Between a servo motor's metal frame and its rear bracket sits a 9 mm long slice where the 200 V phase pins enter. Design that slice. Datum: its front face; x, y from the shaft axis, y up toward the socket, x to the right as seen from the frame.

- Frame in front: bore 56, free for 2 mm. A 2 mm dowel at radius 28.5, 30° from x, stands 2 proud
- Rear bracket: spigot 49.98 x 3, sealed by an O-ring of 50 bore and 1 cord; two tapered lugs at (-29.75, 7) and (-10, -29.75), 2 high, 4.5 to 3.7 wide, 1.4 deep
- Circuit board: 53.4 across, from 1.8 to 3.0
- Power socket: 26 x 5.6, from 1.6 to 7.2, its base 27.2 from the axis; 1 mm pins at x = -8 (earth), -4.8, 4.8 and 8, 4.3 deep, run in to 21.5, where the phase pins turn forward to the board
- Earth screw on the frame at (-15.7, 26.2): head 4.5 x 2.5 over a 4.8 lock washer and the 4.8 eye of an earth strap, 3.55 high in all. The strap, 1.6 wide, runs to the earth pin at x = -8, up to 3.8 deep and y = 27
- Four M3 tie screws at (26.6, -16.4) and quarter turns clamp the stack for life
- Four M2.5 cover screws come through the rear bracket at (26.2, 16.2) and quarter turns; their tips end level with the slice's rear face
- Epoxy is cast inside it; hot, oily surroundings; IP65
- Outline matches a 59.5 square with corner grooves
- 100,000 a year

It must insulate live pins and also stay stiff under screws that are never retightened. A thermoplastic would creep and let the clamp go, so I mould it in BMC, a glass-filled polyester thermoset.

The bore is 53.8, which clears the board by 0.2 all round. In front a 55.98 spigot enters the frame, with a slot for the dowel, and a shallow 0.3 recess holds an elastic seal bead while the face round the tie screws bears on metal. Behind, a 50 register takes the bracket. Its O-ring groove is 0.8 deep, so the cord is squeezed by a fifth.

Those round fits are turned after moulding, since they line up the motor's bearings. The socket drops into a window in the top with 0.15 of play, over a narrower slot for its pins; a slide in the mould forms both. Pockets for the lugs have 0.15 of room. The lobes without tie screws are cored to keep the walls even.

CAD program (build123d, mm):

```python
"""Rear band. Insulating ring round the coil board; it carries the power socket. Origin on its front face; +z is toward the frame, so depths behind that face are negative."""

from math import atan2, cos, degrees, hypot, radians, sin, tan
from build123d import *

FRAME_END = 61
BAND_END = 70
BODY, FLAT, GROOVE_R, EDGE_R, SEAM = 59.5, 38.4, 6.5, 0.8, 0.15
TIE_AT = (26.6, -16.4)
TIE_HOLE = 3.4
COVER_SCREW_AT = (26.2, 16.2)
KEYS = [(180, -7), (270, -10)]  # side of the body, and offset along that side
KEY_W, KEY_TIP, KEY_H, KEY_T, KEY_ROOM = 4.5, 3.7, 2, 1.4, 0.15
MOULD_DRAFT = 0.5
DEEP_DRAFT = 1
LEAD_IN = 0.3
SPIGOT_PLAY = 0.02  # on the diameter, in each of the motor's three spigots (two are at this band), so its bearings line up within 0.03
GLAND_DEPTH = 0.8
GLAND_W = 1.3
CORE_D = 56
DOWEL_D = 2
DOWEL_PROUD = 2
DOWEL_R = 28.5
DOWEL_TURN = 30
DOWEL_PLAY = 0.06
BAND_BORE, BAND_SPIGOT_H, REGISTER_D, REGISTER_L, BAND_GLAND_AT = 53.8, 2, 50, 3.3, 1.2
BAND_CORE_D, BAND_CORE_H = 3.4, 2.8
SEALANT_T, SEALANT_LIP, SEALANT_R, TIE_PAD_R = 0.3, 0.5, (28.4, 29.1), 6
POWER_AT, POWER_W, POWER_L, POWER_BASE, POWER_TOP, POWER_PLAY = 62.6, 26, 5.6, 27.2, 30.5, 0.15
POWER_WAYS = 6
POWER_PITCH = 3.2
POWER_PIN_D = 1
POWER_PIN_AT = 65.3
POWER_TAILS = 21.5  # height of the pins' tails in the coil board
EARTH_AT = (-15.7, 26.2)
EARTH_POCKET_R = 2.45
EARTH_POCKET_H = 5
STRAP_W = 1.6
EARTH_TURN, RIB_TURN = (degrees(atan2(y, x)) for x, y in (EARTH_AT, COVER_SCREW_AT))
EARTH_PIN_X, *POWER_PIN_X = [(way - (POWER_WAYS - 1) / 2) * POWER_PITCH for way in (0, 1, 4, 5)]
RESIN_REAR = BAND_END - REGISTER_L


def slope(angle, depth):
    return depth * tan(radians(angle))


def turned(point, angle):
    a = radians(angle)
    return point[0] * cos(a) - point[1] * sin(a), point[0] * sin(a) + point[1] * cos(a)


def pattern(point, count=4, start=0):
    """A point and its copies at even steps round the shaft."""
    return [turned(point, start + k * 360 / count) for k in range(count)]


def half_section(*points):
    """A closed outline of (radius, z), to be revolved."""
    with BuildSketch(Plane.XZ) as outline:
        with BuildLine():
            Polyline(*points, close=True)
        make_face()
    return outline.sketch


def body_section(z=0, grow=0, edge=EDGE_R):
    with BuildSketch(Plane.XY.offset(z)) as outline:
        Rectangle(BODY + 2 * grow, BODY + 2 * grow)
        with GridLocations(FLAT + BODY, FLAT + BODY, 2, 2):
            RectangleRounded(BODY - 2 * grow, BODY - 2 * grow, GROOVE_R - grow, mode=Mode.SUBTRACT)
        fillet([v for v in outline.vertices() if max(abs(v.X), abs(v.Y)) > BODY / 2 + grow - 0.01], edge)
    return outline.sketch


def key_section(side, offset, play=0):
    """A tapered key of the rear bracket, seen from outside the body."""
    face = Plane(origin=(*turned((BODY / 2, offset), side), 0), x_dir=(*turned((0, 1), side), 0), z_dir=(*turned((1, 0), side), 0))
    with BuildSketch(face) as outline:
        Polygon((-KEY_W / 2 - play, 0), (KEY_W / 2 + play, 0), (KEY_TIP / 2 + play, KEY_H + play), (-KEY_TIP / 2 - play, KEY_H + play), align=None)
    return outline.sketch


STRAP_ROOM_TOP = POWER_BASE + 0.2


def band_room():
    """What the rear band leaves open toward the frame: its bore, the pocket for earth screw and strap, and the dowel's slot"""
    depth = RESIN_REAR - FRAME_END
    with BuildPart() as room:
        with BuildSketch(Plane.XY.offset(BAND_SPIGOT_H)):
            Circle(BAND_BORE / 2 + slope(DEEP_DRAFT, depth + BAND_SPIGOT_H))
        extrude(amount=-depth - BAND_SPIGOT_H, taper=DEEP_DRAFT)
        lean = slope(DEEP_DRAFT, EARTH_POCKET_H)
        with BuildSketch(Plane.XY.offset(BAND_SPIGOT_H)):
            with Locations(turned((hypot(*EARTH_AT) - 4, 0), EARTH_TURN)):
                SlotCenterToCenter(8, 2 * (EARTH_POCKET_R + lean), rotation=EARTH_TURN)
            with Locations((EARTH_PIN_X + STRAP_W, STRAP_ROOM_TOP + lean)):
                Rectangle(EARTH_PIN_X + STRAP_W - EARTH_AT[0], 4, align=(Align.MAX, Align.MAX))
        extrude(amount=-EARTH_POCKET_H - BAND_SPIGOT_H, taper=DEEP_DRAFT)
        with BuildSketch(Plane.XY.offset(BAND_SPIGOT_H)):
            with Locations(turned((DOWEL_R - 2, 0), DOWEL_TURN)):
                SlotCenterToCenter(4, DOWEL_D + 2 * DOWEL_PLAY + 2 * slope(MOULD_DRAFT, BAND_SPIGOT_H), rotation=DOWEL_TURN)
        extrude(amount=-DOWEL_PROUD - LEAD_IN - BAND_SPIGOT_H, taper=MOULD_DRAFT)
    return room.part


def socket_window(beyond=1):
    """The power socket's pocket in the top of the band, and the slot through its floor for the pins"""
    front = FRAME_END - POWER_AT + POWER_PLAY
    with BuildPart() as window:
        for floor, width, length in ((POWER_BASE, POWER_W + 2 * POWER_PLAY, POWER_L + 2 * POWER_PLAY),
                                     (POWER_TAILS, POWER_WAYS * POWER_PITCH, POWER_PIN_AT + POWER_PIN_D - POWER_AT)):
            with BuildSketch(Plane((0, floor, front - length / 2 - (POWER_PLAY if floor < POWER_BASE else 0)), x_dir=(1, 0, 0), z_dir=(0, 1, 0))):
                Rectangle(width, length)
            extrude(amount=POWER_TOP + beyond - floor, taper=-MOULD_DRAFT)
    return window.part


def make_seam_sealant():
    """An unbroken elastic bead between frame and band, outside the dowel and the earth screw. The band bears on the frame round the tie screws
    and along its lip. Origin as the band's"""
    with BuildPart() as bead:
        with BuildSketch():
            add(body_section(0, -SEALANT_LIP, EDGE_R - SEALANT_LIP))
            with Locations(pattern(TIE_AT)):
                Circle(TIE_PAD_R, mode=Mode.SUBTRACT)
            Circle(SEALANT_R[1])
            Circle(SEALANT_R[0], mode=Mode.SUBTRACT)
        extrude(amount=-SEALANT_T)
        add(band_room(), mode=Mode.SUBTRACT)
    return bead.part


length, spigot, register = BAND_END - FRAME_END, (CORE_D - SPIGOT_PLAY) / 2, REGISTER_D / 2
gland, floor = BAND_GLAND_AT - length, register + GLAND_DEPTH
with BuildPart() as band:
    extrude(body_section(), -length, taper=MOULD_DRAFT)
    chamfer(band.edges().group_by(Axis.Z)[0], SEAM)
    # spigot into the frame, groove for the sealant, and register for the rear bracket with its lead-in and O-ring groove
    revolve(half_section((0, 0), (spigot, 0), (spigot, BAND_SPIGOT_H - LEAD_IN), (spigot - LEAD_IN, BAND_SPIGOT_H), (0, BAND_SPIGOT_H)))
    add([band_room(), socket_window(), make_seam_sealant()], mode=Mode.SUBTRACT)
    revolve(half_section((0, -length), (register + LEAD_IN, -length), (register, LEAD_IN - length), (register, gland), (floor, gland),
                         (floor, gland + GLAND_W), (register, gland + GLAND_W), (register, REGISTER_L - length), (0, REGISTER_L - length)), mode=Mode.SUBTRACT)
    with BuildSketch(Plane.XY.offset(-length)):
        with Locations(pattern(TIE_AT)):
            Circle(TIE_HOLE / 2 + slope(MOULD_DRAFT, length))
    extrude(amount=length, taper=MOULD_DRAFT, mode=Mode.SUBTRACT)
    # cores in the other lobes, which also clear the cover screws' tips
    for place, depth in zip(pattern(COVER_SCREW_AT), (length - DOWEL_PROUD - 2, BAND_CORE_H, length - 2, length - 2)):
        with BuildSketch(Plane.XY.offset(-length)):
            with Locations(place):
                Circle(BAND_CORE_D / 2)
        extrude(amount=depth, taper=1, mode=Mode.SUBTRACT)
    for side, offset in KEYS:
        extrude(Pos(0, 0, -length) * key_section(side, offset, KEY_ROOM), -KEY_T - KEY_ROOM, mode=Mode.SUBTRACT)

result = band.part
```
